An air nozzle on a jointed hose cleans finished parts on a machine, and needs a support that puts its base 285 mm above the top plate. The nozzle's base is 20 mm across, with an M8 stud 12 mm long pointing down; the plate is 19.5 mm thick and can be reached from below. Operators bend the hose by hand, which may push the top sideways with 50 N, and the aim should hardly move; chips and oil mist surround it, and two are needed a year.

A plain round bar does this job, and chips find no ledge on it. Bright S235 bar of 20 mm matches the nozzle's base and needs no turning along its length: the ends are faced, chamfered and tapped.

A push of 50 N at the top bends it by 50 × 285³ / (3 × 210,000 × 7,850) = 0.23 mm. A 12 mm bar would give 1.8 mm, and its wall round an M8 thread would be only 2 mm.

Both ends have the same M8 thread, 18 deep, so the post can't be fitted upside down. The upper one takes the nozzle's 12 mm stud. The lower one takes a screw from under the plate, which leaves nothing round the foot to catch chips. Nickel plating keeps the bar from rusting.

The model, in build123d:

```python
"""Blow post."""

import math
from build123d import *

UP = (0, 0, 1)
DOWN = (0, 0, -1)
RIGHT = (1, 0, 0)
HANG = (Align.CENTER, Align.CENTER, Align.MAX)
CUT = Mode.SUBTRACT
PITCH = {3: 0.5, 4: 0.7, 5: 0.8, 6: 1, 8: 1.25, 10: 1.5, 12: 1.75}  # ISO metric coarse
LEAD_IN = 0.5
BLOW_D = 20
BLOW_H = 285


def facing(way, *points, along=None):
    """Places at the points, with z along way; y is upright on a wall."""
    across = along or (RIGHT if abs(way[2]) > 0.99 else Vector(UP).cross(Vector(way)))
    return [Plane(point, x_dir=across, z_dir=way).location for point in points]


def disc(diameter, z0, z1, mode=Mode.ADD):
    with Locations((0, 0, (z0 + z1) / 2)):
        Cylinder(diameter / 2, abs(z1 - z0), mode=mode)


def outline(corners, plane=Plane.XZ):
    with BuildSketch(plane) as sketch:
        Polygon(*corners, align=None)
    return sketch.sketch


def half_section(outside, inside=(), lead=LEAD_IN):
    """A turned piece from its steps (diameter, from, to) in rising z, with a lead-in on every outer corner."""
    def side(steps, sign):
        corners = []
        for k, (d, z0, z1) in enumerate(steps):
            for z, inward, other in ((z0, 1, k - 1), (z1, -1, k + 1)):
                proud = not 0 <= other < len(steps) or sign * (d - steps[other][0]) > 2 * lead
                broken = [(d / 2 - sign * lead, z), (d / 2, z + inward * lead)][::inward]
                corners += broken if proud and d and lead else [(d / 2, z)]
        return corners
    return outline(side(outside, 1) + side(inside or [(0, outside[0][1], outside[-1][2])], -1)[::-1])


def drilled(diameter, depth, places, blind=False):
    with Locations(*places):
        disc(diameter, -depth, 0, CUT)
        if blind:
            with Locations((0, 0, -depth)):
                Cone(0, diameter / 2, diameter / 2 * math.tan(math.radians(20)), align=HANG, mode=CUT)


def tapped(size, depth, places):
    """A blind thread, with its tap drill two pitches deeper."""
    drilled(size, depth, places)
    drilled(round(size - PITCH[size] + 0.01, 1), depth + 2 * PITCH[size], places, blind=True)


with BuildPart() as post:
    revolve(half_section([(BLOW_D, 0, BLOW_H)]), Axis.Z)
    tapped(8, 18, facing(DOWN, (0, 0, 0)) + facing(UP, (0, 0, BLOW_H)))

result = post.part
```
